- It joins an upper-arm tray to the sliding carriage beneath. The datum is the plate's centre.
- Tray above: 3 mm aluminium with a flat floor of 84 by 92 mm. Four M3 countersunk screws at (±35, ±38) come down through it and take lock nuts below.
- Spacers below: five, 14 mm across and 10 mm high, at (±25, ±26) and (0, 0). An M4 screw comes up through each and stands 4.4 mm above the spacer.
- Nothing may stand above the upper face, since the tray lies flat on it.
- The edges should stay under the tray's floor.
- Load: 160 N downward from the arm, 350 N at worst.
- Surroundings: clinic, wiped with disinfectant.
- 400 are needed each year.

The M4 screws have to end inside the plate, because the tray covers it. That rules out nuts on top and sets the thickness: in 5 mm plate the 4.4 mm of screw finds thread and stays below the surface.

I choose 304 stainless. It holds the tapped threads and needs no coating against disinfectant, which would also clog them. The plate is laser cut, drilled, tapped and tumbled.

At 82 by 88 mm it stays 1 mm inside the tray's floor at the sides and 2 mm at the ends. The M3 holes are 3.4 mm and sit 6 mm from the edges. Their lock nuts hang in the 10 mm gap that the spacers leave. The corners are rounded to 2 mm.

The model, in FreeCAD:

```python
"""Tray plate."""

import FreeCAD as App
import Part
from FreeCAD import Vector

CLEAR = {2: 2.4, 3: 3.4, 4: 4.5, 5: 5.5, 6: 6.6, 8: 8.4}
SPACER_AT = [(x, y) for x in (-25, 25) for y in (-26, 26)] + [(0, 0)]
TRAY_PLATE_W, TRAY_PLATE_L, TRAY_PLATE_T = 82, 88, 5
TRAY_SCREWS = [(x, y) for x in (-35, 35) for y in (-38, 38)]


def hole(x, y, d):
    """A cylinder that cuts right through the plate."""
    return Part.makeCylinder(d / 2, TRAY_PLATE_T + 2, Vector(x, y, -1))


# The tapped M4 holes have their full thread, at its outer diameter, all the way through
TRAY_PLATE_HOLES = ([hole(x, y, 4) for x, y in SPACER_AT]
                    + [hole(x, y, CLEAR[3]) for x, y in TRAY_SCREWS])

plate = Part.makeBox(TRAY_PLATE_W, TRAY_PLATE_L, TRAY_PLATE_T, Vector(-TRAY_PLATE_W / 2, -TRAY_PLATE_L / 2, 0))
corners = [e for e in plate.Edges if abs(e.CenterOfMass.z - TRAY_PLATE_T / 2) < 1e-6]
plate = plate.makeFillet(2, corners)
plate = plate.cut(TRAY_PLATE_HOLES)

result = plate
Part.show(result)
```
